The battery of a tracked robot comes out through its side plate. This lid closes the opening and keeps the pack in place.

Datum is the middle of the opening, which is 216 mm long and 71 high with 8 mm corners. M3 threads wait in the plate at (±64, ±43). Button heads of 9.5 mm diameter stand on the plate at (91, ±44) and (-117, ±44).

Two foam pads, 60 x 25 mm, are stuck to the lid's inside at (-66, 0) and (24, 0) and press on the pack. It weighs 1.45 kg; allow for jolts of 5 g, or 71 N outward.

Outside, an arm sweeps past with the edge of its rubber track 5.4 mm from the plate, and screw heads at 5.5 mm. The lid comes off in the field with a hex key. Splash and grit; eight a year.

Only 5.4 mm are free outside, so a flat lid suits better than a pan. It is laser-cut from 1.21 mm 5052 and anodised. With button screws it stands 2.9 mm proud and leaves 2.5 mm to the passing arm.

The outline is a cross. The long part, 222 x 77 mm, laps the opening by 3 mm all round. More isn't possible: its edge passes the button heads at ±44 with 0.75 mm to spare. A plain rectangle high enough for the lid's own screws would run over the heads at 91. So the extra height, 98 mm, comes only in the middle 140 mm, where the four 3.4 mm holes are.

If 71 N acts midway between screws 128 mm apart, the sheet sees 71 x 128 / 4 / 23.9 = 95 MPa, about half its yield. It then bows by 71 x 128³ / (48 x 70000 x 14.5) = 3.1 mm, so its middle stands 4.3 mm proud and still clears the arm's track, by 1.1 mm. Corners are rounded to 4 mm for the hand.

CAD program (CadQuery, mm):

```python
"""Battery hatch. The origin is the axis of the track's drive pulley; the middle of the opening lies at x = -223, y = 0."""

import cadquery as cq

SHEET = 1.21
CLEAR = {3: 3.4, 4: 4.5, 5: 5.5, 6: 6.6}
PACK_POCKET = (172, 71)
HATCH_OPENING = (216, PACK_POCKET[1])  # takes the pack, and leaves a hand room at its plug
HATCH_U = -223
HATCH_LAP = 3
HATCH_WINGS = (140, 98, 6)  # length, height, edge to the screws


def around(centre, offsets):
    return [(centre[0] + x, centre[1] + y) for x, y in offsets]


def corners(width, length, edge):
    return [(i * (width / 2 - edge), j * (length / 2 - edge)) for i in (1, -1) for j in (1, -1)]


HATCH_SCREWS = around((HATCH_U, 0), corners(*HATCH_WINGS))


wings = cq.Workplane("XY").center(HATCH_U, 0).rect(*HATCH_WINGS[:2]).extrude(SHEET)

hatch = (
    cq.Workplane("XY")
    .center(HATCH_U, 0)
    .rect(*(side + 2 * HATCH_LAP for side in HATCH_OPENING))
    .extrude(SHEET)
    .union(wings)
    .edges("|Z")
    .fillet(4)
    .faces(">Z")
    .workplane(origin=(0, 0, 0))
    .pushPoints(HATCH_SCREWS)
    .hole(CLEAR[3])
)

result = hatch
```
